A lifting deck rests on four bell cranks, and this is the body that joins each crank's three points. At the pivot it holds a steel shaft with a 56 mm seat. At 125 mm from the pivot it holds a steel boss with a 42 mm seat, whose pin carries up to 5.7 kN of deck and load, as much as 101 mm to one side of the body's middle. Also at 125 mm, turned 85.7° from the boss, a push rod acts through a plain bush of 18 mm outside diameter, close beside the body. The crank swings 11.5° each way. 48 a year.

The load would bend the arms only mildly; what counts is that it sits 101 mm to one side and twists the lifting arm with 5.7 × 101 = 576 N m. Thickness is the cure for twist in a flat plate. At 20 mm and 67 mm of arm height the shear stress is about 80 MPa; at 10 mm it would be over 250, too much even for S355.

The outline follows the three holes. Round ends of 84, 64 and 36 mm leave 14, 11 and 9 mm of steel round the shaft, the boss and the bush, and straight flanks join them, so each arm is deepest at the pivot.

Laser cutting gives this shape without tooling. The two welded seats are 0.3 mm wider than their shafts, so that these slip in; only the bush's seat is reamed.

CAD program (OpenSCAD, mm):

```openscad
// Lever web.

$fn = 96;

CHASSIS_Z = 70;
BEAM_H = 100;
CHASSIS_TOP = CHASSIS_Z + BEAM_H;
STROKE = 50;
THROW = STROKE / 2;
BLOCK_PAD_T = 20;
BLOCK_H = 47.6;
CAM_Z = CHASSIS_TOP + BLOCK_PAD_T + BLOCK_H;
ROD_END = 36;
ARM_BORE = 18;
PIVOT_Y = 695;
PIVOT_Z = 415;
LEVER = 125;
LEVER_WEB_T = 20;
LEVER_HUB_D = 84;
LEVER_EYE_D = 64;
HUB_ENDS = [[56, 32], [40, 48]];
BOSS_ENDS = [[42, 34], [26, 62]];
SWING = asin(THROW / LEVER);  // of a lever, each way from level
SAG = LEVER * (1 - cos(SWING));
ROD_RISE = atan2(PIVOT_Z - CAM_Z, PIVOT_Y)
    - asin((LEVER - SAG / 4) / norm([PIVOT_Y, PIVOT_Z - CAM_Z]));

WEB_PLAY = 0.3;  // of the shaft and the boss in the web's holes, before welding
DROP_TURN = 90 - ROD_RISE;  // from a lever's lifting arm to its lower arm

// An arm tapering from the hub to an end of diameter d.
module arm(d) {
    hull() {
        circle(d = LEVER_HUB_D);
        translate([LEVER, 0]) circle(d = d);
    }
}

// A bell crank about its shaft: the lifting arm lies along x, and the rod pushes the lower arm.
module lever_web() {
    linear_extrude(height = LEVER_WEB_T)
        difference() {
            union() {
                arm(LEVER_EYE_D);
                rotate(DROP_TURN) arm(ROD_END);
            }
            rotate(DROP_TURN) translate([LEVER, 0]) circle(d = ARM_BORE);
            circle(d = HUB_ENDS[0][0] + WEB_PLAY);
            translate([LEVER, 0]) circle(d = BOSS_ENDS[0][0] + WEB_PLAY);
        }
}

lever_web();
```
